A bumper of 2 mm steel sheet has a flat top and a front band. Behind the band hangs a lug that takes a guide bolt and a return spring. We want a brace between lug and band.

Measure y forward from the lug's front face and z down from the underside of the top.
- Lug: 40 mm wide, 10 thick, reaching down to z = 42, welded to the top
- Band: its inner face is at y = 73, and it reaches down to z = 54
- Bolt: M10, in the middle of the lug at z = 24, with its end standing out 6 mm in front
- Spring: pushes the lug forward with up to 83 N at z = 24

Everything is welded, then painted. There are two lugs to a bumper and two bumpers to a robot, so 120 braces a year.

Without a brace, the spring bends the lug about the thin top: 83 N × 24 mm = 2.0 N m on a 40 mm strip of 2 mm sheet is 75 N/mm², again and again. A plate on edge from lug to band takes that force straight forward, and takes a knock on the band straight back.

The rib is a plain rectangle, 73 mm long and 42 high, laser-cut from 3 mm S235. It touches lug, band and top, so three edges can be welded. Its lower edge ends level with the lug and 12 mm above the band's edge, where it can't catch on anything.

The middle of the lug is taken by the bolt's end. The rib therefore stands 15 mm to one side, which leaves 8.5 mm to the thread and still lands on the lug. With no bend and no hole, it fits left and right alike.

CAD program (build123d, mm):

```python
"""Bumper rib. Takes a knock from the band straight to the lug.

Drawn at its place along the robot, with z up from the floor: the lug's front face is at y = 960, the underside of the top at z = 144.
x = 0 is the middle of the rib's thickness.
"""

from build123d import *

WAYS = {"+X": (1, 0, 0), "-X": (-1, 0, 0), "+Y": (0, 1, 0), "-Y": (0, -1, 0), "+Z": (0, 0, 1), "-Z": (0, 0, -1)}


def both(size, middle=0):
    return (middle - size, middle + size)


DECK_T = 3
PLATE = 8
SHEET = 2
BUMPER_Y = 1035
BUMPER_Z = (90, 146)
GUIDE_Z = 120
GUIDE_L = 120
SLEEVE_L = 36
SLEEVE_LIP = 4
HANGER_Y = 870
LUG_T = 10
FLAG_T = 3
FLAG_HUB = (26, 9)
SLEEVE_Y = HANGER_Y + PLATE / 2 + SLEEVE_LIP
FLAG_Y = SLEEVE_Y - SLEEVE_L - FLAG_HUB[1]
LUG_Y = FLAG_Y - FLAG_T + GUIDE_L


def outline(*corners):
    """A face from its corners; a third number rounds that corner."""
    face = Face(Wire.make_polygon([c[:2] for c in corners]))
    for corner in corners:
        if len(corner) > 2:
            face = face.fillet_2d(corner[2], [face.vertices().sort_by_distance(corner[:2])[0]])
    return face if face.normal_at().Z > 0 else -face


def box(xs, ys, r=0):
    return outline(*[(*p, r) if r else p for p in ((xs[0], ys[0]), (xs[1], ys[0]), (xs[1], ys[1]), (xs[0], ys[1]))])


def pad(face, axis, span, mode=Mode.ADD):
    """Extrudes a flat face along an axis; the face is drawn in the other two coordinates."""
    plane = {"X": Plane.YZ.offset(span[0]), "Y": Plane.XZ.offset(-span[0]), "Z": Plane.XY.offset(span[0])}[axis]
    extrude(plane * face, amount=span[1] - span[0], dir=WAYS["+" + axis], mode=mode)


with BuildPart() as rib:
    pad(box((LUG_Y + LUG_T, BUMPER_Y - SHEET), (GUIDE_Z - 18, BUMPER_Z[1] - SHEET)), "X", both(DECK_T / 2))

result = rib.part
```
